This is the top of a machine that rides on stored grain. It closes a hollow hull and roofs the channel through which grain leaves to the rear. Sizes are in plan from the hull's axis, with y to the rear.

- Hull skin: a cone whose top edge lies at radius 183 mm.
- Channel walls: outer faces start at (±79, 0), splay outward at 19° and end at radius 420 mm. The deck lies on their top edges.
- Front wall of the channel: two tabs, 20 x 3 mm and 2.5 mm high, centred at (±40, 1.5).
- Motor seat: a square pilot of 93.6 mm with 10 mm corners, 2.5 mm deep, centred at (0, 83.25). A stiff plate underneath takes most of the drive's bending.
- Switch box: four M5 screws from above, on 170 x 70 mm about (0, -70). An M5 earth stud at (-10, -105).
- The hull below the box is closed for good after assembly.
- Damp, dusty grain. 200 a year.

One sheet can both close the hull and roof the channel, so the outline is a disc of radius 183 mm joined to a fan that follows the walls' outer faces to an arc of radius 420 mm. No seam then crosses the grain's path.

I laser-cut it from 3 mm aluminium 5052, which welds well and stands damp. The plate beneath carries the bending, so 3 mm is enough, and it is thicker than the tabs and the pilot, which stay within it.

The cut-outs do part of the jig's work. The window is 94 mm square and the tab slots are 20.4 x 3.4 mm, which leaves 0.2 mm a side: enough to drop the pieces in, and close enough to place them for welding.

Nobody can hold a nut inside the closed hull. The four box holes are therefore 6.4 mm, for clinch nuts pressed in from below before welding. A 5 mm hole takes a pressed earth stud.

The part in build123d (millimetres):

```python
"""Deck. The round top and the fan that roofs the outlet."""

import math
from build123d import *

def sin(angle):
    return math.sin(math.radians(angle))


def cos(angle):
    return math.cos(math.radians(angle))


def tan(angle):
    return math.tan(math.radians(angle))


DISH_R = 420
DECK_R = 183
PLATE_T = 3  # deck, chamber and ribs
WELD_GAP = 0.2
CHAMBER_HALF = 79  # half the front wall
SPLAY = 19
TAB_X = 40  # two tabs locate the front wall in the deck
TAB_W = 20
TAB_SLOT = (TAB_W + 2 * WELD_GAP, PLATE_T + 2 * WELD_GAP)


def along_wall(radius):
    """How far from its front corner a side wall's outer face reaches that radius."""
    return math.sqrt(radius**2 - (CHAMBER_HALF * cos(SPLAY)) ** 2) - CHAMBER_HALF * sin(SPLAY)


def wall_point(along, out=0.0):
    """The point in plan so far along the +x side wall, and so far outside it."""
    return (CHAMBER_HALF + along * sin(SPLAY) + out * cos(SPLAY), along * cos(SPLAY) - out * sin(SPLAY))


WALL_L = along_wall(DISH_R)
TILT = 8
SEAT_Y = 81
SEAT_H = 16
WINDOW = 94  # in the deck; a pilot under the seat fits it
WINDOW_R = 10
WINDOW_Y = SEAT_Y + SEAT_H * tan(TILT)
BOX_Y = -70
BOX_SCREWS = (170, 70)
HULL_STUD = (-10, -35)


def chamber_plan(out):
    """The chamber's plan, so much larger all round, running out past the rim."""
    front, rear = wall_point(-out * tan((90 - SPLAY) / 2), out), wall_point(WALL_L + 100, out)
    return [front, rear, (-rear[0], rear[1]), (-front[0], front[1])]


CLINCH = (6.4, 8.7)

with BuildPart() as deck:
    with BuildSketch():
        Polygon(*chamber_plan(0), align=None)
        Circle(DISH_R, mode=Mode.INTERSECT)
        Circle(DECK_R)
        with Locations((0, WINDOW_Y)):
            RectangleRounded(WINDOW, WINDOW, WINDOW_R, mode=Mode.SUBTRACT)
        with Locations((TAB_X, PLATE_T / 2), (-TAB_X, PLATE_T / 2)):
            Rectangle(*TAB_SLOT, mode=Mode.SUBTRACT)
        with Locations((0, BOX_Y)), GridLocations(*BOX_SCREWS, 2, 2):
            Circle(CLINCH[0] / 2, mode=Mode.SUBTRACT)
        with Locations((HULL_STUD[0], BOX_Y + HULL_STUD[1])):
            Circle(5 / 2, mode=Mode.SUBTRACT)
    extrude(amount=PLATE_T)

result = deck.part
```
